We need one half of the round cover that hides the cable loop at a robot's foot; a matching half closes the other side. Measure heights from the foot's rim, on which it stands, and angles from the middle of this half.

Two posts stand at ±90°, their outer faces at radius 198.25. They have M6 threads at heights 70 and 240 at +90°, and at 165 and 240 at −90°. The halves share these screws, so they overlap there. A rubber cable sleeve, 56 mm across, passes through at −66°, height 74, its axis parallel to the −90° direction. A gauge holder, 30 wide and 10 thick, sticks out at 0° between heights 308 and 318; the gauge on its outer end can be unscrewed first. The column turns above, its underside at 336; further out than the cover, its beam hangs down to 283. A connector box stands outside the −90° side, 260 wide and from height 4 to 144, its back 206 from the foot's axis.

It keeps out splashed coolant and carries no load. Fitters must be able to take it off with the cables in place. 400 a year.

Nothing loads this piece, so it is 1.5 mm steel sheet, laser cut flat and rolled to an inside radius of 199 mm. At 400 a year that needs no press tool.

It spans 186°, 3° past each seam, so the halves lap and share their screws. Mounted half a sheet off centre, it lies on the post at one seam and over its neighbour at the other. A height of 333 mm leaves 3 mm under the turning column.

The sleeve gets a 60 mm port. A plain hole would trap the cover on the harness, so a slot of the same height runs from the port to the −90° edge and the half slides off sideways, once the column's beam is turned a quarter turn aside and the matching half is pushed 21° round the foot, away from the sleeve. The gauge holder passes a window of 34 × 12, with 1 mm above and below; as the half sits 0.75 mm off centre, there is 1.25 mm at one side and 2.75 mm at the other. The screw holes are 6.6 mm.

The slot needs a cover: if the matching half also ends 3° past the −90° seam, a hole about 44 mm wide and 60 mm high is left between its edge and the sleeve. The connector box screens this from direct splashes, but not from what runs down behind the box. So the matching half's designer is asked to run that half on to −66°, 24° past the seam, over its whole height, with a half-round notch for the sleeve in its edge, 60 mm high and 32 mm deep. It lies outside this half there, so coolant runs down over the slot, and no upper edge catches it. Until the matching half has this lap, the hole stays open. With it, a gap of 2 to 4 mm is left round the sleeve.

The model, in build123d:

```python
"""Ported base cover."""

import math
from build123d import *

CLEAR = {3: 3.4, 4: 4.5, 5: 5.5, 6: 6.6, 8: 9, 10: 11, 12: 13.5, 20: 22}


def polar(r, degrees):
    return r * math.cos(math.radians(degrees)), r * math.sin(math.radians(degrees))


FOOT_HEIGHT = 45
COVER_R, COVER_T, COVER_HEIGHT, COVER_LAP = 199, 1.5, 333, 3
FRONT_SCREWS, REAR_SCREWS = (70, 240), (165, 240)  # the rear ones lie above the connector box
BOX_HEIGHT = 140
BOX_Y = 206
HOLDER_T = 10
HOLDER_WIDTH = 30
GAUGE_POST_LENGTH = 308


def facing(way, x=0, y=0, z=0):
    """The plane of a face that looks along way."""
    normal = tuple((1 if way[0] == "+" else -1) * (way[1] == a) for a in "XYZ")
    return Plane((x, y, z), x_dir=(0, 0, 1) if way[1] == "X" else (1, 0, 0), z_dir=normal)


BOX_FACE = facing("+Y", 0, BOX_Y, FOOT_HEIGHT + BOX_HEIGHT / 2 + 4)


def at(plane, point, rise=0):
    return Plane(plane.from_local_coords((*point, rise)), x_dir=plane.x_dir, z_dir=plane.z_dir)


def bore(plane, d, depth, points=((0, 0),), above=0):
    """Flat-bottomed holes into a face; above clears what stands over it."""
    with Locations([at(plane, p, above).location for p in points]):
        Cylinder(d / 2, depth + above, align=(Align.CENTER, Align.CENTER, Align.MAX), mode=Mode.SUBTRACT)


def seam_screws(port):
    """The angle and the height of a cover half's screws; the ported half is fitted turned round."""
    return [(-angle if port else angle, z) for angle, heights in ((-90, FRONT_SCREWS), (90, REAR_SCREWS)) for z in heights]


PORT_ANGLE, PORT_Z, COVER_PORT_D = -64, BOX_FACE.origin.Z - FOOT_HEIGHT, 60
GAUGE_WINDOW = (HOLDER_WIDTH + 4, HOLDER_T + 2)
port = True

with BuildPart() as cover:
    with BuildSketch(Plane.XZ.rotated((0, 0, -90 - COVER_LAP))):
        with Locations((COVER_R, 0)):
            Rectangle(COVER_T, COVER_HEIGHT, align=Align.MIN)
    revolve(axis=Axis.Z, revolution_arc=180 + 2 * COVER_LAP)
    outward = lambda angle, z: Plane((*polar(COVER_R + 5, angle), z), z_dir=(*polar(1, angle), 0))
    for screw in seam_screws(port):
        bore(outward(*screw), CLEAR[6], 15)
    if port:  # the harness's slot is open to the seam, so the half slides off sideways; the matching half's long lap is to cover it
        bore(outward(PORT_ANGLE, PORT_Z), COVER_PORT_D, 15)
        with BuildSketch(Plane.XZ.rotated((0, 0, -100))):
            with Locations((COVER_R, PORT_Z)):
                Rectangle(10, COVER_PORT_D)
        revolve(axis=Axis.Z, revolution_arc=100 + PORT_ANGLE, mode=Mode.SUBTRACT)
        with Locations((COVER_R, 0, GAUGE_POST_LENGTH + HOLDER_T / 2)):  # the A1 gauge holder looks out here
            Box(10, *GAUGE_WINDOW, mode=Mode.SUBTRACT)

result = cover.part
```
